This rod joins the lower eye of a robot's spring balancer to its piston. Distances are from the lower eye's pin.

- The eye's neck, 50 mm across, ends at 75 mm, with a spigot of 39.6 mm, 15 mm long. It is weldable cast steel.
- The piston's foot comes at 885 mm. It has a pilot of 39.6 mm, 8 mm long, and holes for six M10 countersunk screws on a 60 mm circle. They enter the rod by 18 mm.
- In between, the rod slides through a composite bush with an 80 mm bore, 40 mm long. With the arm upright the bush lies at 247 to 287 mm, and it travels 249 mm toward the piston.

The pull rises from 7.5 to 13 kN on each stroke. The rod's outer half is exposed to oil mist and mill scale. The piston must come off for new springs. 200 a year.

The bush sets the diameter at 80 mm, far more than the pull needs. So I use drawn tube with a 40 mm bore. Its section is 3,770 mm², or 3,300 across the piston's screw holes, and there 13 kN load it with only 4 MPa.

The wall is 20 mm because of the piston's screws. M10 threads on a 60 mm circle then have 5 mm of steel on both sides. They are tapped 22 mm deep for the screws' 18 mm. The open bore takes the pilots of eye and piston, so both ends are centred without further turning.

S355 welds well to the eye. The tube is faced to 810 mm and ground to 79.9 mm. Once the eye is welded on, hard chrome brings it to 80 mm. The chrome resists rust and the scale that the bush would otherwise rub into the surface.

CAD program (FreeCAD, mm):

```python
"""Piston rod. z = 0 is the balancer's upper pin with the arm upright; the lower eye's pin lies at z = -1015, and z rises toward the piston."""

import math
import FreeCAD as App
import Part
from FreeCAD import Vector

UP = Vector(0, 0, 1)
DOWN = Vector(0, 0, -1)
PITCH = {3: 0.5, 4: 0.7, 5: 0.8, 6: 1, 8: 1.25, 10: 1.5, 12: 1.75, 16: 2}
LEAD_IN = 0.5


def polar(r, angle, centre=(0, 0)):
    return centre[0] + r * math.cos(math.radians(angle)), centre[1] + r * math.sin(math.radians(angle))


def ring_of(pcd, count, start=0, centre=(0, 0)):
    return [polar(pcd / 2, start + 360 * k / count, centre) for k in range(count)]


BALANCER_LENGTH = 1015
EYE_NECK = 75
TUBE_BORE = 40
PISTON_ROD_D, PISTON_Z, PISTON_SCREWS = 80, (-116, -98), ring_of(60, 6)
SPRING_STEP, SPRING_PILOT_H = 4, 10  # the outer spring's seats lie a step above the inner one's; each spring has a pilot at both ends


def core_size(d):
    return round(d - PITCH[d] + 0.001, 1)


def tapped(at, along, d, thread):
    """What drill and tap take out; threads are plain, at their major diameter."""
    r = core_size(d) / 2
    depth = thread + math.ceil(3 * PITCH[d])
    return [
        Part.makeCylinder(d / 2, thread, at, along),
        Part.makeCylinder(r, depth, at, along),
        Part.makeCone(r, 0, 0.6 * r, at + along * depth, along),
    ]


ROD_END = PISTON_Z[0] - SPRING_STEP - SPRING_PILOT_H
UNDER_CHROME = PISTON_ROD_D - 0.1

# the turned tube, with a lead-in on every corner
start = Vector(0, 0, EYE_NECK - BALANCER_LENGTH)
length = ROD_END - start.z
rod = Part.makeCylinder(UNDER_CHROME / 2, length, start, UP)
rod = rod.cut(Part.makeCylinder(TUBE_BORE / 2, length, start, UP))
rod = rod.makeChamfer(LEAD_IN, [e for e in rod.Edges if isinstance(e.Curve, Part.Circle)])

holes = []
for x, y in PISTON_SCREWS:
    holes += tapped(Vector(x, y, ROD_END), DOWN, 10, 22)

result = rod.cut(holes)
Part.show(result)
```
